Hold a gearmotor inside a dry, closed box, with its shaft pointing out through a seal in the wall.

Datum: centre of the motor's front face; u sideways, v up, w outward along the shaft.
- Motor: 36 across, 80 long behind its face, 0.43 kg with the shaft. Pilot 21.96 across and 2 high; four M3 holes on a 28 circle, at 45 degrees.
- Two posts with flat tops at v -26 stand at u 28 and u 50, both at w -8, and take 3.5 mm screws.
- The box wall is at w 9. A battery's side stands at w -15 beside the posts.
- The shaft must line up with the seal, which lies at w 12 to 22 and whose seat is bored from the same posts.
- Torque: 0.5 N m steady, 1.4 N m peak. Parcel shocks: 20 g.
- 40,000 a year.

It stays dry, so 2 mm galvanised S250GD sheet will do, pierced, blanked and bent in dies. A plate 38 wide lies against the motor's face and runs out sideways to a tab 36 wide. The tab bends back under the motor's level into a foot that reaches w -14, 1 short of the battery.

The 22 pilot hole is reamed after bending, with the part held by its foot. It then sits at the same height over the posts as the seal's seat, whatever the bend did to its height. Reaming doesn't cure a tilt: a bend 1 degree out of square shifts the shaft by 0.4 at the seal's outer end, 22 from the face. So the bend is struck again in the die before reaming, square to within 0.25 degree, which leaves 0.1. Screw holes in the foot are 3.9, so the shaft can be centred before tightening.

Peak torque puts 1.4 N m / 22 mm = 64 N on each post. Shock is worse: 20 g on the motor is 84 N, 40 behind the face, which gives about 140 MPa in the 36 wide bend. The motor also hangs 39 beside the tab's middle, which twists the foot with 84 N x 39 mm = 3.3 N m, or 68 MPa in shear. Together that counts as √(140² + 3 x 68²), about 180 MPa. The softest DX51D, the common galvanised sheet for bending, yields near 140, so in that sheet the part could stay bent after a shock. The sheet is therefore galvanised S250GD, which yields at 250 or more, 1.4 times that stress. It springs back more after bending, which the second strike takes out. The bend still needs a drop test.

The part in build123d (millimetres):

```python
"""Left motor bracket."""

from functools import cache
from math import cos, radians, sin, tan
from build123d import *

RIB_DRAFT = 0.6
MEDIUM = (3.5, 2.8, 3.9, 7.6)
SHANK, PILOT, CLEAR, BOSS = range(4)
FRONT_Y, FRONT_Z = -143, 76
MODULE = 2
RING_TEETH = 64
PINION_TEETH = 16
GEAR_CENTRES = MODULE * (RING_TEETH - PINION_TEETH) / 2
MOTOR_Y, MOTOR_Z = FRONT_Y + GEAR_CENTRES, FRONT_Z
MOTOR_PILOT = 22
MOTOR_CIRCLE = 28
MOTOR_X = 100
SHEET, BRACKET_HALF, BRACKET_FOOT, BRACKET_SCREWS = 2, 19, 50, [(92, -67), (92, -45)]  # the sheet is galvanised S250GD: softer grades can stay bent after a shock


def polygon(points, r=0):
    """A closed outline, with its corners rounded to r."""
    with BuildSketch(mode=Mode.PRIVATE) as sketch:
        turning = sum(a[0] * b[1] - a[1] * b[0] for a, b in zip(points, [*points[1:], points[0]]))
        Polygon(*(points if turning > 0 else points[::-1]), align=None)
        if r:
            fillet(sketch.vertices(), r)
    return sketch.sketch


def pins(places, d, z0, z1, draft=RIB_DRAFT, on=Plane.XY):
    """Round solids of diameter d at z0 that narrow toward z1."""
    high = abs(z1 - z0)
    pin = Solid.make_cone(d / 2, d / 2 - high * tan(radians(draft)), high) if draft else Solid.make_cylinder(d / 2, high)
    return [pin.moved(on.location * Location((x, y, z0), (180 * (z1 < z0), 0, 0))) for x, y in places]


def holes(places, d, z0, z1, draft=0, on=Plane.XY):
    add(pins(places, d, z0, z1, draft, on), mode=Mode.SUBTRACT)


def polar(r, angle, at=(0, 0)):
    return at[0] + r * cos(radians(angle)), at[1] + r * sin(radians(angle))


def circle_of(count, r, start=0, at=(0, 0)):
    return [polar(r, start + 360 * k / count, at) for k in range(count)]


REARWARD = Plane(origin=(0, 0, 0), x_dir=(-1, 0, 0), z_dir=(0, 1, 0))  # its x is -x, its y is z
BRACKET_TAB = (BRACKET_SCREWS[0][1] - 7 - MOTOR_Y, BRACKET_SCREWS[1][1] + 7 - MOTOR_Y)
BRACKET_DROP, BRACKET_TOE, BEND_R = MOTOR_Z - BRACKET_FOOT, MOTOR_X - BRACKET_SCREWS[0][0] + 6, 2  # the bend is struck twice, square to within 0.25 degree
MOTOR_HOLES, MOTOR_SCREW = circle_of(4, MOTOR_CIRCLE / 2, 45), 3


def motor_bracket(side):
    """Takes the gearmotor's torque to the box's floor; drawn about the motor's face. Its bore is reamed from its foot, as the seals' seat is from the posts under it,
    and a sleeve in the empty seat centres the shaft while the foot is screwed down"""
    (u0, u1), half, knee = BRACKET_TAB, BRACKET_HALF, SHEET + BEND_R - BRACKET_DROP
    with BuildPart() as bracket:
        with BuildSketch() as face:
            add(polygon([(side * u, v) for u, v in ((-half, -half), (u0, -half), (u0, knee), (u1, knee), (u1, -4), (half, half), (-half, half))]))
            fillet(face.vertices().filter_by(lambda p: p.Y > knee + 0.1 and abs(abs(p.X) - u0) > 0.1), 4)
            Circle(MOTOR_PILOT / 2, mode=Mode.SUBTRACT)
            with Locations(*MOTOR_HOLES):
                Circle(MOTOR_SCREW / 2 + 0.2, mode=Mode.SUBTRACT)
        extrude(amount=SHEET)
        with BuildSketch(Plane.YZ.offset(side * u0)):
            with Locations((knee, -BEND_R)):
                Circle(BEND_R + SHEET)
                Circle(BEND_R, mode=Mode.SUBTRACT)
                Rectangle(10, 10, align=(Align.MAX, Align.MIN), mode=Mode.INTERSECT)
            with Locations((-BRACKET_DROP, -BEND_R)):
                Rectangle(SHEET, BRACKET_TOE - BEND_R, align=(Align.MIN, Align.MAX))
        extrude(amount=side * (u1 - u0))
        holes([(-side * (y - MOTOR_Y), x - MOTOR_X) for x, y in BRACKET_SCREWS], MEDIUM[CLEAR], -BRACKET_DROP, SHEET - BRACKET_DROP, on=REARWARD)
    return bracket.part


@cache
def make_left_motor_bracket():
    return motor_bracket(1)


result = make_left_motor_bracket()
```
